In a microscope eyepiece two lenses and a spacer are stacked in a threaded mount. One part has to clamp the stack and give the view a sharp round edge. Distances run down from the lower lens's flat face.

- Lens: 22 mm in diameter, to be kept clear over 20 mm. The mount's bore around it is 22.05 mm.
- Mount: its mouth is at 5.8 mm, with an internal M23 x 0.5 thread from there up to 1.8 mm.
- The image lies at 12.0 mm and is fully lit over 17.5 mm. At least 15 mm must show.
- To set the dioptres the mount is turned, and a right-hand thread of 8 mm lead carries it up or down in a barrel of 28 mm bore, which narrows to 26.2 mm at 2.9 mm. This part must meet that step after 3.4 mm of upward travel, with up to 200 N.
- No glare; removable for cleaning.
- 800 a year, indoor use.

Clamp, aperture and travel stop lie within 12 mm of each other, so one turned piece does all three. Aluminium 6061 is light and can be anodised black, which suits a part that sits in the image.

A nose of 21.9 mm outside and 20 mm inside presses on the lens's rim without covering its clear area. The M23 x 0.5 thread follows, with a relief at its shoulder. The flange starts at 6.3 mm, 0.5 mm beyond the mount's mouth, so the thread tightens on the lens and not on the mount.

The same face, 27.6 mm in diameter, passes the 28 mm bore and catches the 26.2 mm step after 3.4 mm. At 200 N the thread, about 2.8 mm long, sees only some 2 MPa in shear. But the mount turns as it rises, and at the step friction drags this part the way that unscrews it: at a coefficient of 0.2, with 0.2 x 200 N x 13.5 mm = 0.54 N·m. So the M23 thread is set in low-strength locking varnish. Over 200 mm² of thread at 11.5 mm radius that asks only 0.23 MPa of the varnish, and a pin spanner can still break it loose for cleaning.

At the bottom a lip 0.8 mm thick has the 17 mm opening, with its lower edge at 12.0 mm in the image plane and inside the lit circle. Two 2 mm holes on a 24 mm circle take a pin spanner.

The model, in OpenSCAD:

```openscad
// Field stop. z = 0 is the top of the eyepiece, 27.2 mm above the lower lens's flat face, and z runs up.

$fn = 96;

MOUNT_L = 33;
MOUNT_BORE_THREAD = 23;
LENS_D = 22;
LENS_CLEAR = 20;
LENS_EDGE = 2;
LENS_SEAT = 2.2;
SPACER_L = 21;
STOP_D = 17;
STOP_RING_D = 27.6;
STOP_RING_TOP = 33.5;
STOP_RING_END = 39.2;
KEY_PITCH = 24;
KEY_D = 2;
KEY_DEPTH = 2.5;
FIELD_LENS = LENS_SEAT + SPACER_L + 2 * LENS_EDGE;
FINE = 0.5;  // pitch of the optical threads
RELIEF = 0.9;  // width of the groove in which the outside thread runs out at its shoulder
EPS = 0.01;

// A blind hole up from z = 0, with the drill's point.
module drilled(d, depth) {
    rotate_extrude()
        polygon([
            [0, -EPS],
            [d / 2, -EPS],
            [d / 2, depth],
            [0, depth + 0.3 * d]
        ]);
}

module field_stop_blank() {
    ring_r = STOP_RING_D / 2;
    relief_r = MOUNT_BORE_THREAD / 2 - 0.7 * FINE;
    thread_r = MOUNT_BORE_THREAD / 2;
    nose_r = (LENS_D - 0.1) / 2;

    rotate_extrude()
        polygon([
            // outside, from the outer face up
            [STOP_D / 2, -STOP_RING_END],
            [ring_r, -STOP_RING_END],
            [ring_r, -STOP_RING_TOP],
            [relief_r, -STOP_RING_TOP],
            [relief_r, -STOP_RING_TOP + RELIEF],
            [thread_r, -STOP_RING_TOP + RELIEF],
            [thread_r, 3.2 - MOUNT_L],
            [nose_r, 3.2 - MOUNT_L],
            [nose_r, -FIELD_LENS],
            // bore, back down to the stop's lip
            [LENS_CLEAR / 2, -FIELD_LENS],
            [LENS_CLEAR / 2, 0.8 - STOP_RING_END],
            [STOP_D / 2, 0.8 - STOP_RING_END]
        ]);
}

// clamps the lenses, and ends the dioptre travel outward
difference() {
    field_stop_blank();
    for (side = [-1, 1])
        translate([side * KEY_PITCH / 2, 0, -STOP_RING_END])
            drilled(KEY_D, KEY_DEPTH);  // for a pin spanner
}
```
